Filament spools on this printer hang on a fixed axle and are changed several times a week, with bare hands. This part keeps the spool on.

- Axle: 51.5 mm outside, 45 mm bore, open at its end, 35 mm long.
- Spool: 52 mm bore, 34 mm wide, up to 0.5 kg. It must turn freely when the part is tight.
- In the axle's bore an M8 stud ends 11 mm inside the open end. It comes through a 9 mm hole in the axle, which can therefore sit up to 0.5 mm off the stud's line. A nut on it reaches to 26 mm inside.
- The spool slides off over the axle once this part is removed.
- No tool, and no loose small pieces.
- Four a year.

The cap screws onto the stud that is already there, so it is one piece with its own M8 thread. It is turned from acetal rod, which slides well against the spool and needs no insert. The axle carries the spool's 5 N; the thread takes the pull of tightening, about 350 N at 2 N m by hand and a friction of 0.2. Over half the surface of a thread 8 mm across and 8 mm long, that is 3.5 MPa in shear, and acetal stands some 60 MPa.

A 43.5 mm plug goes 20 mm into the axle's bore and guides the cap onto the stud. It has 0.75 mm of play all round, because the axle can sit 0.5 mm off the stud's line: a 44.5 mm plug has only 0.25 mm, which is 0.25 mm too little, and the cap then jams. Its floor is 8 mm thick and threaded through; the stud passes it by 1 mm, and 6 mm stay free above the nut.

The rim is 55 mm across and 6 mm thick, to be gripped by hand. It tightens on the axle's end, not on the spool. It overlaps the spool's bore by 1.5 mm all round, and the spool keeps 1 mm of play along the axle. The inside is bored to 40 mm, which leaves a wall of 1.75 mm.

The model, in build123d:

```python
"""Spool cap. Screwed on by hand until its rim is tight on the axle's end, which leaves the spool free."""

from collections import namedtuple
from build123d import *

UP = (0, 0, 1)
LOW = (Align.CENTER, Align.CENTER, Align.MIN)
PITCH = {3: 0.5, 4: 0.7, 5: 0.8, 6: 1, 8: 1.25}  # ISO metric coarse
Holes = namedtuple("Holes", "spots along d depth kind through counterbore countersink pitch", defaults=("drill", True, None, 0, 0))


def tapped(m, spots, along, depth, through=False, pitch=None):
    return Holes(spots, along, m, depth, "tap", through, pitch=pitch or PITCH[m])


SPOOL_CAP_PLAY = 1.5  # across the plug: the axle can sit 0.5 off the stud's line
AXLE_BORE = 45
SPOOL_CAP_D, SPOOL_CAP_RIM, SPOOL_CAP_MOUTH = 55, 6, 46
SPOOL_CAP_BORE = 40
SPOOL_CAP_IN = 20
SPOOL_CAP_FLOOR = 8
SPOOL_CAP_HOLES = {"stud": tapped(8, [(0, 0, -SPOOL_CAP_IN)], UP, SPOOL_CAP_FLOOR, True)}


def shape(points, mode=Mode.ADD):
    """A polygon, in a sketch."""
    clockwise = sum(a[0] * b[1] - a[1] * b[0] for a, b in zip(points, [*points[1:], points[0]])) < 0
    Polygon(*(points[::-1] if clockwise else points), align=None, mode=mode)


def turned(profile, mode=Mode.ADD):
    """Revolves (diameter, z) points about Z."""
    with BuildSketch(Plane.XZ) as section:
        shape([(d / 2, z) for d, z in profile])
    revolve(section.sketch, Axis.Z, mode=mode)


def drill(table):
    """Cuts a table of holes. A blind thread is drilled three pitches deeper at its core size."""
    for h in table.values():
        with Locations(*(Plane(spot, z_dir=h.along) for spot in h.spots)):
            Cylinder(h.d / 2, h.depth, align=LOW, mode=Mode.SUBTRACT)
            if h.kind == "tap" and not h.through:
                Cylinder(round(h.d - h.pitch, 1) / 2, h.depth + 3 * h.pitch, align=LOW, mode=Mode.SUBTRACT)
            if h.counterbore:
                Cylinder(h.counterbore[0] / 2, h.counterbore[1], align=LOW, mode=Mode.SUBTRACT)
            if h.countersink:
                Cone(h.countersink / 2, h.d / 2, (h.countersink - h.d) / 2, align=LOW, mode=Mode.SUBTRACT)


SPOOL_CAP_PROFILE = [(AXLE_BORE - SPOOL_CAP_PLAY - 2, -SPOOL_CAP_IN), (AXLE_BORE - SPOOL_CAP_PLAY, 1 - SPOOL_CAP_IN), (AXLE_BORE - SPOOL_CAP_PLAY, 0), (SPOOL_CAP_D, 0), (SPOOL_CAP_D, SPOOL_CAP_RIM)]
SPOOL_CAP_CUP = [(SPOOL_CAP_MOUTH, SPOOL_CAP_RIM), (SPOOL_CAP_MOUTH, SPOOL_CAP_RIM / 2), (SPOOL_CAP_BORE, 0), (SPOOL_CAP_BORE, SPOOL_CAP_FLOOR - SPOOL_CAP_IN)]

with BuildPart() as part:
    turned([(0, -SPOOL_CAP_IN), *SPOOL_CAP_PROFILE, *SPOOL_CAP_CUP, (0, SPOOL_CAP_FLOOR - SPOOL_CAP_IN)])
    drill(SPOOL_CAP_HOLES)

result = part.part
```
